- The lower rear of a toy robot's torso; it ties the two sides to the spine. Datum: the upper spine screw, at the part's rear face.
- Spine: a 10 mm strip on the rear face, M4 screws at 0 and 26 mm below the datum. A 9 mm wide tie also bolts to the front face at the datum.
- Sides: two M4 screws on each side, running inward, 15.6 mm forward of the rear face, 1.8 mm above and 11.2 mm below the datum.
- Outside, the stand-offs on those screws end 38 mm apart. Inside sits a bracket 36.4 mm wide.
- From 18 mm below the datum, stay between the thighs, 30.9 mm apart.
- Load: 0.5 N m about the side-to-side axis when the hips are forced.
- It should offer spare holes for other models.

Side screws and spine screws are square to each other, so this is a channel with its web at the back. Stand-offs 38 mm apart and a bracket of 36.4 mm leave exactly 0.8 mm for each flange, which is the sheet: DC01, nickel plated, folded in a progressive die.

Each flange is 23 mm high and holds both screws, 13 mm apart. The pair carries the 0.5 N m as a couple: 0.25 / 0.013 = 19 N at each screw.

Below the flanges the web narrows to under 25 mm and runs to a round end of 5.5 mm radius about the lower spine screw. It therefore passes between the thighs with about 3 mm on each side. A middle hole at 13 mm and four more, 10 mm to either side, are the spares.

The model, in build123d:

```python
"""Belly."""

from math import asin, atan2, cos, hypot, radians, sin, tan
from build123d import *

pitch, long_pitch = 10, 13
hole_d = 4.2
sheet = 0.8
bend_r, k_factor = sheet, 0.38
nut_h = 3.2
hip_reach = 9
belly_span = 38
long_span = belly_span - 2 * nut_h
waist_reach = 6
belly_margin, belly_tip_r, belly_neck, belly_neck_r = 5, 5.5, 14, 2
spacer_h = 3
shield_y, shield_z = -11, 13.5
waist_tilt = 25
waist_nuts = 3  # jammed together, they lock the waist screw and keep the belly clear of the thighs
waist_length = hip_reach + waist_nuts * nut_h + waist_reach
side_y, side_z = waist_length * sin(radians(waist_tilt)), waist_length * cos(radians(waist_tilt))


def allowance(angle, radius=bend_r, k=k_factor):
    return radians(abs(angle)) * (radius + k * sheet)


def gain(angle):
    """What a leg gains in the blank against its length to the corner of the middle plane."""
    return allowance(angle) / 2 - (bend_r + sheet / 2) * tan(radians(abs(angle)) / 2)


def fold_axis(y, angle):
    side = 1 if y > 0 else -1
    return Axis((0, y - side * allowance(angle) / 2, sheet + bend_r if angle > 0 else -bend_r), (side * angle, 0, 0))


def facet(folds, y):
    """Where the part of the blank at y lies after folding."""
    place = Location()
    for at, angle in sorted(folds, key=lambda fold: abs(fold[0])):
        if y / at > 1:
            side, centre = (1 if at > 0 else -1), Pos(fold_axis(at, angle).position)
            place *= centre * Rot(side * angle, 0, 0) * centre.inverse() * Pos(0, -side * allowance(angle))
    return place


def outline(*corners):
    """A face whose edge runs anticlockwise round arcs (x, y, radius); a negative radius is an inside corner."""
    runs = []
    for (x0, y0, r0), (x1, y1, r1) in zip(corners, corners[1:] + corners[:1]):
        way = atan2(y1 - y0, x1 - x0) - asin((r1 - r0) / hypot(x1 - x0, y1 - y0))
        runs.append(((x0 + r0 * sin(way), y0 - r0 * cos(way)), (x1 + r1 * sin(way), y1 - r1 * cos(way)), (cos(way), sin(way))))
    with BuildSketch() as face:
        with BuildLine():
            for (start, end, way), following in zip(runs, runs[1:] + runs[:1]):
                Line(start, end)
                TangentArc(end, following[0], tangent=way)
        make_face()
    return face.sketch


def two_folds(flat, *ends):
    """The folds of a strip whose two ends are (reach, angle), and where its end holes lie in the blank."""
    folds = [(way * (flat / 2 + gain(angle)), angle) for way, (_, angle) in zip((-1, 1), ends)]
    return folds, [way * (flat / 2 + 2 * gain(angle) + reach) for way, (reach, angle) in zip((-1, 1), ends)]


def both_ends(flat, reach, angle):
    folds, holes = two_folds(flat, (reach, angle), (reach, angle))
    return folds, holes[1]


def channel(span, reach):
    return both_ends(span - sheet, reach - sheet / 2, 90)


sternum_y = shield_y + sheet + spacer_h
spine_y = sternum_y + sheet
back_y = spine_y + long_span
belly_z = shield_z + 2 * pitch
belly_folds, belly_hole = channel(belly_span, back_y + sheet - side_y)


def blank_belly():
    """From the web's top hole: down along X."""
    rows = [belly_z - side_z - n * long_pitch for n in (1, 0)]
    top, low, r = rows[0] - belly_margin, rows[1] + belly_margin, belly_margin
    with BuildSketch() as blank:
        add(outline((top + r, -belly_hole, r), (low - r, -belly_hole, r), (low + belly_neck_r, -belly_neck, -belly_neck_r), (2 * long_pitch, 0, belly_tip_r),
                    (low + belly_neck_r, belly_neck, -belly_neck_r), (low - r, belly_hole, r), (top + r, belly_hole, r)))
        with Locations([(n * long_pitch, 0) for n in range(3)] + [(x, side * belly_hole) for x in rows for side in (-1, 1)]):
            Circle(hole_d / 2, mode=Mode.SUBTRACT)
        with Locations([(x, side * pitch) for x in (0, long_pitch) for side in (-1, 1)]):
            Circle(hole_d / 2, mode=Mode.SUBTRACT)
    return blank.sketch


blank = blank_belly()
folds = belly_folds

box = blank.bounding_box()
ends = sorted([box.min.Y - 1, box.max.Y + 1, *(y + side * allowance(angle) / 2 for y, angle in folds for side in (-1, 1))])
with BuildPart() as part:
    for start, end in zip(ends[::2], ends[1::2]):
        with BuildSketch(Plane(facet(folds, (start + end) / 2))):
            add(blank)
            with Locations((box.center().X, (start + end) / 2)):
                Rectangle(box.size.X + 2, end - start, mode=Mode.INTERSECT)
        extrude(amount=sheet)
    for y, angle in folds:
        axis, before = fold_axis(y, angle), facet(folds, 0.99 * y)
        line = blank.face().intersect(Edge.make_line((box.min.X - 1, y), (box.max.X + 1, y))).edges()[0]
        with BuildSketch(Plane(before * Pos(line.center().X, axis.position.Y, sheet / 2) * Rot(90, 0, 0))):
            Rectangle(line.length, sheet)
        revolve(axis=Axis((before * Pos(axis.position)).position, axis.direction), revolution_arc=abs(angle))

result = part.part
```
